This nose piece of a surgical handpiece holds a single-use blade. Distances run back from its front face.

- Blade: 16 mm hub to 26 mm, then a sealing cone narrowing to 12.5 mm at 29.5. Two opposite ears, at top and bottom, 18.6 x 2.8 mm, reach back to 14.
- Housing, 25.4 mm across: face at 17; bores of 23.5 mm to 23.2, 18.5 to 31.2, 16 to 33.7. Two opposite 1.6 mm screw tips at 28.5, 8.5 mm from the axis, one of them 120° anticlockwise from the top, seen from the front.
- Antenna coil, 19 x 20.8 x 6 mm, behind 16.4; it reads the hub's chip.
- Lock plate, 3.15 mm thick, rear face at 10, end radius 10.2 mm; enters from below and rises 1.4 mm.
- Leaf spring 5.2 mm wide behind the plate, on ledges 2 mm below the axis.
- Steel cover from 3.3 to 16.1, inner radius 11.9 mm, up to 4.5 mm above the axis.
- 165 N sideways at the front; saline; steam at 134 °C.
- 2,000 a year.

The coil must read a chip through this piece, so it cannot be metal. PPSU also bears steam at 134 °C. At 2,000 a year I injection-mould it, with 0.55° of draft and side cores for the recesses.

Moulding alone will not hold the fits. The bore and the three pilots get 0.1 mm of stock and are turned, the bore to 16.05 mm, the pilots to 23.4, 18.4 and 15.9 mm. The tail has a groove for a 1 mm O-ring, squeezed by 20% in the 16 mm seat.

The coil lies in a ring-shaped room, open to the rear, between the core, left as moulded at about 18.8 mm, and a skirt with a 1 mm wall. The keyways are 3 mm wide and 18.8 mm across.

The plate's slot is milled 3.3 mm wide. Its closed end lies 11.6 mm from the axis, which stops the plate after 1.4 mm and leaves a 1.1 mm wall. Two 1.7 mm holes take the screw tips, so the screws hold in shear without pressing on the plastic.

The model, in CadQuery:

```python
"""Collet.

x runs forward from the front face, so that points behind it have negative x; y is up.
Only LENGTH and SET_X count from the housing's rear face.
"""

from math import cos, radians, sin, tan
import cadquery as cq

LENGTH, NOSE_D, HEAD_L = 158.7, 25.4, 17
LEAD_IN = 0.3  # at about 30 degrees, where the blade's hub enters the bore
SET_X = 130.2
SET_ANGLES = (120, 300)
COLLET_L, SKIRT_L, COIL_END, TAIL_L = 33.5, 22.9, 16.4, 2.5
HUB_BORE, TAPER_FROM, TAPER_TO, TAIL_BORE = 16.05, 26, 29.5, 12.5
TAIL_D, BASE_D, SKIRT_BORE, SKIRT_D, TAIL_GROOVE = 15.9, 18.4, 21.4, 23.4, (-32.9, 1.3, 14.4)
DRAFT, MOULD_STOCK = tan(radians(0.55)), 0.1  # bore and pilots are moulded with stock, then turned
DIMPLE_D, DIMPLE_R = 1.7, 8.55
KEYWAY_W, KEYWAY_R, KEYWAY_L = 3, 9.4, 14.7
NOSE_ROUND, NOSE_DROP = 3.1, 1.6
SLOT_X, SLOT_W, SLOT_R, STROKE = -10, 3.3, 10.3, 1.4
POCKET_X, LEDGE_Y, FLOOR_Y, FLOOR_HALF = -15.4, -2, -10.1, 8.5
COVER_X, COVER_L, COVER_R, COVER_TIP, COVER_CORNER, COVER_PLAY = -16.1, 12.8, 11.9, 4.5, 2, 0.1
COVER_SEAT_R = COVER_R - 0.05  # room for the epoxy
RING_R = 10.2
SLOT_END = STROKE + RING_R - SLOT_R


def polar(r, angle):
    return r * cos(radians(angle)), r * sin(radians(angle))


def revolved(outline, plane="XY"):
    """Turns an outline about the plane's x axis; it is closed along that axis."""
    points = [(outline[0][0], 0), *[p for p in outline if p[1]], (outline[-1][0], 0)]
    return cq.Workplane(plane).polyline(points).close().revolve(360, (0, 0, 0), (1, 0, 0))


def grooved(x, width, root):
    return cq.Workplane("YZ", origin=(x, 0, 0)).circle(root).circle(root / 2).extrude(width)


def drilled(at, along, d, depth, point=118):
    """A hole of full diameter to this depth, ending in the drill's point."""
    tip = depth + d / 2 / tan(radians(point / 2))
    plane = cq.Plane(origin=at, xDir=along, normal=(1, 0, 0))
    return revolved([(0, d / 2), (depth, d / 2), (tip, 0)], plane)


def flared(x, length, top, corner=0):
    """A rectangle seen from the side, cut through the head and widening outwards from the middle."""
    r = NOSE_D / 2

    def outline(z):
        grow = z * tan(radians(0.6))
        sketch = cq.Sketch().rect(length + 2 * grow, NOSE_D + 2 * grow)
        if corner:
            sketch = sketch.vertices().fillet(corner + grow)
        return sketch.moved(cq.Location(cq.Vector(x + length / 2, top - NOSE_D / 2, z)))

    half = cq.Workplane("XY").placeSketch(outline(0), outline(r)).loft()
    return half.union(half.mirror("XY"))


SET_WAYS = [cq.Vector(0, *polar(1, a)) for a in SET_ANGLES]
COLLET_PILOTS = [(-COLLET_L, TAIL_D / 2), (TAIL_L - COLLET_L, TAIL_D / 2), (TAIL_L - COLLET_L, BASE_D / 2 - 0.3), (TAIL_L - COLLET_L + 0.3, BASE_D / 2),
                 (-SKIRT_L, BASE_D / 2), (-SKIRT_L, SKIRT_D / 2), (-HEAD_L, SKIRT_D / 2), (-HEAD_L, NOSE_D / 2 + 0.1)]
COLLET_BORE = [(0, HUB_BORE / 2 + LEAD_IN), (-0.5, HUB_BORE / 2), (-TAPER_FROM, HUB_BORE / 2), (-TAPER_TO, TAIL_BORE / 2), (-COLLET_L, TAIL_BORE / 2)]


def collet_core():
    """The hub's bore as moulded, with its keyways and sealing taper."""
    hub, tail = HUB_BORE / 2 - MOULD_STOCK, TAIL_BORE / 2 - MOULD_STOCK
    core = revolved([(-COLLET_L, tail - (COLLET_L - TAPER_TO) * DRAFT), (-TAPER_TO, tail), (-TAPER_FROM, hub - TAPER_FROM * DRAFT), (0, hub)])
    inner, outer = ((x - SLOT_X) * DRAFT for x in (-KEYWAY_L, 0))
    keyways = (
        cq.Workplane("YZ", origin=(-KEYWAY_L, 0, 0))
        .slot2D(2 * (KEYWAY_R + inner), KEYWAY_W + 2 * inner)
        .workplane(offset=KEYWAY_L)
        .slot2D(2 * (KEYWAY_R + outer), KEYWAY_W + 2 * outer)
        .loft()
    )
    return core.union(keyways)


def collet_moulding():
    r, step = NOSE_D / 2, TAIL_L - COLLET_L
    tail, base, skirt = (d / 2 + MOULD_STOCK for d in (TAIL_D, BASE_D, SKIRT_D))
    body = (
        cq.Workplane("XY")
        .moveTo(-HEAD_L, r)
        .lineTo(-NOSE_ROUND, r)
        .tangentArcPoint((0, r - NOSE_DROP), relative=False)
        .lineTo(0, 0)
        .lineTo(-COLLET_L, 0)
        .lineTo(-COLLET_L, tail)
        .lineTo(step, tail)
        .lineTo(step, base)
        .lineTo(-COIL_END, base - (COIL_END + step) * DRAFT)
        .lineTo(-COIL_END, SKIRT_BORE / 2 - (SKIRT_L - COIL_END) * DRAFT)
        .lineTo(-SKIRT_L, SKIRT_BORE / 2)
        .lineTo(-SKIRT_L, skirt)
        .lineTo(-HEAD_L, skirt + (SKIRT_L - HEAD_L) * DRAFT)
        .close()
        .revolve(360, (0, 0, 0), (1, 0, 0))
    )

    # recess for the cover
    seat = cq.Workplane("YZ").circle(COVER_SEAT_R).extrude(COLLET_L, both=True)
    recess = flared(COVER_X - COVER_PLAY, COVER_L + 2 * COVER_PLAY, COVER_TIP + COVER_PLAY, COVER_CORNER + COVER_PLAY).cut(seat)

    # pocket for the latch spring, with an arched floor
    arch = (
        cq.Workplane("YZ")
        .moveTo(LEDGE_Y, -FLOOR_HALF)
        .threePointArc((FLOOR_Y, 0), (LEDGE_Y, FLOOR_HALF))
        .lineTo(0, FLOOR_HALF)
        .lineTo(0, -FLOOR_HALF)
        .close()
        .extrude(-HEAD_L)
    )
    pocket = flared(POCKET_X, SLOT_X + 0.5 - POCKET_X, LEDGE_Y).cut(arch)

    return body.cut(recess).cut(pocket).cut(collet_core())


slot = (
    cq.Workplane("YZ", origin=(SLOT_X, -NOSE_D / 2, 0))
    .slot2D(2 * (SLOT_END + NOSE_D / 2 + SLOT_R), 2 * SLOT_R)
    .extrude(SLOT_W)
)

collet = (
    collet_moulding()
    .intersect(revolved([*COLLET_PILOTS, (0, NOSE_D)]))
    .cut(revolved(COLLET_BORE))
    .cut(grooved(*TAIL_GROOVE))
    .cut(slot)
)
for way in SET_WAYS:
    collet = collet.cut(drilled(cq.Vector(SET_X - LENGTH, 0, 0) + way * (DIMPLE_R + 1), way * -1, DIMPLE_D, 1))

result = collet
```
